A control board of 130 x 70 x 1.6 mm, with four holes at ±60 and ±17 mm from its middle, needs a splash-proof housing on a steel shelf in a vehicle's nose, where M5 threads wait 84 mm to each side of the middle. Eight sealed sockets with 16 mm threaded necks and 19 mm hexagons, reaching 10 mm inward, must be fitted, three facing forward and five back; a flat 2 mm aluminium lid closes the top on a foam strip 3 mm wide and 2 mm thick, which seals when squeezed to 1.4 mm. The shelf has room for 210 x 200 x 60 mm, but for a radio receiver, 34 mm high, whose near side stands 73 mm ahead of the housing's middle, from 38 to 82 mm to the right. Only 100 are built a year, with no money for moulds.

A hundred a year doesn't pay for a mould, and a folded metal box would need sealed corners and separate posts. Printing in PA12 powder gives walls, posts, ears and socket holes in one piece.

The sockets set the size. Five at 24 mm pitch leave at least 2 mm between their hexagons, however these are turned, and fit a 150 mm wall. The three in front sit at 0, 24 and 48 mm to the left, so that their plugs pass the radio receiver. At 130 mm depth, 20 mm remains between the sockets' inner ends and the board for nuts and leads. The 16.2 mm holes sit 24 mm up, above the board on its 10 mm posts.

Walls are 3 mm, as wide as the foam strip on their rim. In each corner a post stands 1.4 mm above that rim. The lid stops on the posts, so the foam is always squeezed by the same amount, however hard the screws are driven.

Lid and board are held by 2.9 mm tapping screws in 2.3 mm blind holes, which don't break through the floor. The lid's four screws pass inside the foam strip, so under a bare head water could creep through the lid's hole, then between lid and post into the case. Each therefore has a rubber-faced sealing washer, 1 mm thick, under its head; of a 9.5 mm screw, 6.5 mm still grips the post. The 4 mm ears lie outside the sealed space.

CAD program (CadQuery, mm):

```python
"""Control case. -y faces forward, and +x is the left side."""

import cadquery as cq

BOTH = (-1, 1)
CLEAR = {3: 3.4, 4: 4.5, 5: 5.5, 6: 6.6, 8: 9, 10: 10.5, 12: 12.5}  # clearance holes by thread
PORT_HOLE = 16.2
FOOT_T = 4
SHELF_EAR = 9
CASE = (150, 130, 44)
CASE_WALL = 3
CASE_SCREW = (68, 58)
GASKET_GAP = 1.4
BOARD_HOLE = (60, 17)
BOARD_Z = 10
CASE_PORT_X = (-48, -24, 0, 24, 48)
CASE_PORT_Z = 24
CASE_PORTS = {-1: dict(zip(CASE_PORT_X[2:], ("Panel socket", "Eight-pole socket", "Supply socket"))),
              1: dict(zip(CASE_PORT_X, ("Panel socket", "Panel socket", "Panel socket", "Console socket", "Eight-pole socket")))}


def block(x, y, z, radius):
    """A block centred in x and y, between two values of z, with its upright edges rounded."""
    return (
        cq.Workplane("XY", origin=(0, 0, z[0]))
        .box(x, y, z[1] - z[0], centered=(True, True, False))
        .edges("|Z")
        .fillet(radius)
    )


def four(d, spot, z, long):
    """Four upright cylinders, one in each quadrant, that start at z."""
    x, y = spot
    return (
        cq.Workplane("XY", origin=(0, 0, z))
        .rarray(2 * x, 2 * y, 2, 2)
        .circle(d / 2)
        .extrude(long)
    )


wide, long, high = CASE

ears = (
    block(wide + 4 * SHELF_EAR, 24, (0, FOOT_T), 5)
    .faces(">Z")
    .workplane(origin=(0, 0, 0))
    .pushPoints([(side * (wide / 2 + SHELF_EAR), 0) for side in BOTH])
    .hole(CLEAR[5])
)

case = (
    block(wide, long, (0, high - GASKET_GAP), 7)
    .union(ears)
    .cut(block(wide - 2 * CASE_WALL, long - 2 * CASE_WALL, (CASE_WALL, high), 4))
    .union(four(11, CASE_SCREW, 0, high - GASKET_GAP))
    .union(four(7, CASE_SCREW, 0, high))  # the lid stops on these
    .union(four(8, BOARD_HOLE, 0, BOARD_Z))
    .cut(four(2.3, CASE_SCREW, high, -12))  # these lie inside the foam strip, so each screw has a sealing washer under its head
    .cut(four(2.3, BOARD_HOLE, BOARD_Z, -(BOARD_Z - 1.5)))
)

for end in BOTH:
    ports = (
        cq.Workplane("XZ", origin=(0, end * long / 2, CASE_PORT_Z))
        .pushPoints([(x, 0) for x in CASE_PORTS[end]])
        .circle(PORT_HOLE / 2)
        .extrude(end * CASE_WALL)
    )
    case = case.cut(ports)

result = case
```
